Body of a 16 A, 240 V outlet for C20 plugs, set in a thin steel panel. 16,000 a year.

Datum: window centre on the panel's outer face, z outward; mm.
- Panel 1.34 thick with its coat; window 38.7 x 30.7. The outlet goes in from outside. Neighbours sit 48 apart in x; height available 36.
- Plug: 6 x 2 blades, flat in x, at (±6.5, -4) and (0, 4). Its shroud needs a well 20 deep between a core of 28 x 20 at most and a recess of 35 x 27 at least.
- Three fork contacts, put in from behind with feet at z = -18: 9.3 x 5.6 in outline, centred at (±8, -4) and (1.5, 4), 15.5 high. The bridge between their leaves is 6 high, at the end away from the blade. They need slight float.
- A 1.6 plate, the cap, closes the back at z = -20. Its pads, 9.5 x 3.8 and 2 high, reach into the pockets and carry the forks' feet.
- Plug pull 60 N, push 80 N. Flame-retardant.

Flange, shroud and core are one moulding in PA6-GF30 V0, which insulates, resists flame and is springy enough to snap in. The flange is 47.9 x 34.4 and 3 proud, so neighbours nearly touch.

Two arms, 8 wide and rooted at the back, carry barbs 0.9 high. Passing the window bends them 0.75 over 15.35, a strain of 0.7 %. They spring out 1.5 behind the flange, past the coated panel, and a plug's shroud then blocks them from bending in.

The pockets are 9.9 x 6.1, which leaves about 0.2 of room round the forks. A ledge 0.15 above each bridge takes the plug's pull. The core's face is 2 thick, with chamfered slots of 6.6 x 2.4.

Four 2.5 posts at the back are heat-staked over the plate and take the push: 80 / (4 x 4.9) = 4 MPa.

Extra hollows keep the core's walls even. Deep faces have half a degree of draft, and two slides form the arms.

The part in FreeCAD (millimetres):

```python
"""C19 shell."""

import math

import FreeCAD as App
import Part
from FreeCAD import Vector

T = 1.2
BEZEL_H = 34.4
C19_PITCH = 48
FORK_T = 0.8
FORK_R = 0.8
FORK_BRIDGE = 6
FORK_STEP = 1.4
FORK_MID = (FORK_STEP + FORK_R + FORK_T) / 2
C19 = {"flange": (C19_PITCH - 0.1, BEZEL_H), "core": (28, 20, 3.5), "recess": (35.6, 27.6, 5), "wall": 1.4,
       "slot": (6.6, 2.4), "poles": [(6.5, -4, 0), (-6.5, -4, 180), (0, 4, 0)],
       "hollows": [(10.2, 4.4, 4.2, 7.6), (-8.6, 4.4, 7.4, 7.6), (0, -4.4, 3.4, 7.6)],
       "posts": [(15, 8), (-15, 8), (15, -8), (-15, -8)]}
FACE, DRAFT = 3, 0.5
FACE_WALL, FLOOR, FORK_DEPTH = 2, 1.5, 21  # the lips lie over 5 behind the face, for reinforced insulation
POCKET, POCKET_R, LEDGE, FORK_PLAY = (9.9, 6.1), 0.3, 1.8, 0.15  # each fork spreads and floats under a ledge over its bridge
CAP_T = 1.6
PAD_H = 2
POST_D, POST_HEAD, POST_HEAD_H = 2.5, 5, 1.6  # heat-staked over the cap
FOOT_Z = FACE - FORK_DEPTH
BACK_Z = FOOT_Z - PAD_H
CAP_Z = BACK_Z - CAP_T
ARM_W, ARM_L, ARM_SLIT, BARB, BARB_L = 8, 17, 1, 0.9, 7  # snap arms
CATCH_Z, CATCH_RAMP = -T - 0.3, 0.15  # the catch springs right out behind the coated wall; its slope locks itself


def forks(kind, mid):
    """Centres of the forks' rooms, each mid away from its pole, and their turns."""
    return [(x + mid * math.cos(math.radians(turn)), y, turn) for x, y, turn in kind["poles"]]


def outline(w, h, r, z):
    """A rectangle with round corners."""
    x, y = w / 2 - r, h / 2 - r
    corners = [(x, y, 0), (-x, y, 90), (-x, -y, 180), (x, -y, 270)]
    arcs = [Part.makeCircle(r, Vector(cx, cy, z), Vector(0, 0, 1), a, a + 90) for cx, cy, a in corners]
    edges = []
    for arc, following in zip(arcs, arcs[1:] + arcs[:1]):
        start = arc.valueAt(arc.LastParameter)
        end = following.valueAt(following.FirstParameter)
        edges += [arc, Part.makeLine(start, end)]
    return Part.Wire(edges)


def drafted(w, h, r, z, height, angle=DRAFT):
    """A prism that narrows from its outline at z."""
    inset = abs(height) * math.tan(math.radians(angle))
    end = outline(w - 2 * inset, h - 2 * inset, r - inset, z + height)
    return Part.makeLoft([outline(w, h, r, z), end], True, True)


def edges_at(shape, z):
    """The edges that lie level at z."""
    return [e for e in shape.Edges if all(abs(v.Z - z) < 1e-5 for v in e.Vertexes)]


def plug_recess(kind):
    """The well that the plug's shroud enters."""
    recess = drafted(*kind["recess"], FACE, BACK_Z + FLOOR - FACE)
    return recess.makeFillet(0.4, edges_at(recess, BACK_Z + FLOOR))


def core(kind):
    boss = drafted(*kind["core"], BACK_Z + FLOOR, FACE - BACK_Z - FLOOR)
    w, h = kind["slot"]
    for x, y, _ in kind["poles"]:  # slots for the blades
        boss = boss.cut(Part.makeBox(w, h, FACE_WALL, Vector(x - w / 2, y - h / 2, FACE - FACE_WALL)))
    return boss.makeChamfer(0.4, edges_at(boss, FACE))  # lead-ins


def post():
    """Drawn staked; moulded straight, 3.8 past the cap. Origin: on the cap's back."""
    head_r = POST_HEAD / 2
    dome_r = (head_r**2 + POST_HEAD_H**2) / (2 * POST_HEAD_H)
    half = math.asin(head_r / dome_r) / 2
    tip = Vector(0, 0, -POST_HEAD_H)
    rim = Vector(head_r, 0, 0)
    middle = Vector(dome_r * math.sin(half), 0, dome_r * (1 - math.cos(half)) - POST_HEAD_H)
    dome = Part.Arc(tip, middle, rim).toShape()
    rest = Part.makePolygon([rim, Vector(POST_D / 2, 0, 0), Vector(POST_D / 2, 0, CAP_T), Vector(0, 0, CAP_T), tip])
    profile = Part.Face(Part.Wire([dome] + rest.Edges))
    return profile.revolve(Vector(0, 0, 0), Vector(0, 0, 1), 360)


def barb(side):
    tip = CATCH_Z - CATCH_RAMP
    points = [(side - 0.3, CATCH_Z), (side - 0.3, CATCH_Z - BARB_L), (side + BARB, tip - 0.6), (side + BARB, tip),
              (side, CATCH_Z)]
    profile = Part.makePolygon([Vector(-ARM_W / 2, y, z) for y, z in points + points[:1]])
    return Part.Face(profile).extrude(Vector(ARM_W, 0, 0))


kind = C19

wall = kind["wall"]
side = kind["recess"][1] / 2 + wall

shell = drafted(*kind["flange"], 0.8, 0, FACE, 1)
shell = shell.makeFillet(0.4, edges_at(shell, FACE))
w, h, r = kind["recess"]
shell = shell.fuse(drafted(w + 2 * wall, h + 2 * wall, r + wall, 0, BACK_Z))
shell = shell.cut(plug_recess(kind))

# slits that free the snap arms
arm_x, slit_x = ARM_W / 2, ARM_W / 2 + ARM_SLIT
slit = [(-slit_x, 0), (slit_x, 0), (slit_x, -ARM_L), (arm_x, -ARM_L), (arm_x, CATCH_Z),
        (-arm_x, CATCH_Z), (-arm_x, -ARM_L), (-slit_x, -ARM_L)]
for y in (-side, side - wall - 0.5):
    profile = Part.makePolygon([Vector(x, y, z) for x, z in slit + slit[:1]])
    shell = shell.cut(Part.Face(profile).extrude(Vector(0, wall + 0.5, 0)))

shell = shell.fuse(barb(side)).fuse(barb(side).mirror(Vector(0, 0, 0), Vector(0, 1, 0)))
shell = shell.fuse(core(kind))

# for the forks' bridges; only the half under the ledge, as the leaves' pocket opens the rest
seat = drafted(*POCKET, POCKET_R, BACK_Z, FOOT_Z + FORK_BRIDGE + FORK_PLAY - BACK_Z)
seat = seat.common(Part.makeBox(10, 10, 10, Vector(0, -5, BACK_Z)))
for x, y, turn in forks(kind, FORK_MID):
    shell = shell.cut(seat.rotated(Vector(0, 0, 0), Vector(0, 0, 1), turn).translated(Vector(x, y, 0)))

# for their leaves, and to keep the walls even
pocket = drafted(POCKET[0] - LEDGE, POCKET[1], POCKET_R, BACK_Z, FACE - FACE_WALL - BACK_Z)
for x, y, _ in forks(kind, FORK_MID - LEDGE / 2):
    shell = shell.cut(pocket.translated(Vector(x, y, 0)))
for x, y, w, h in kind["hollows"]:
    shell = shell.cut(drafted(w, h, 1, BACK_Z, FACE - FACE_WALL - BACK_Z).translated(Vector(x, y, 0)))

for x, y in kind["posts"]:
    shell = shell.fuse(post().translated(Vector(x, y, CAP_Z)))

result = shell.removeSplitter()
Part.show(result)
```
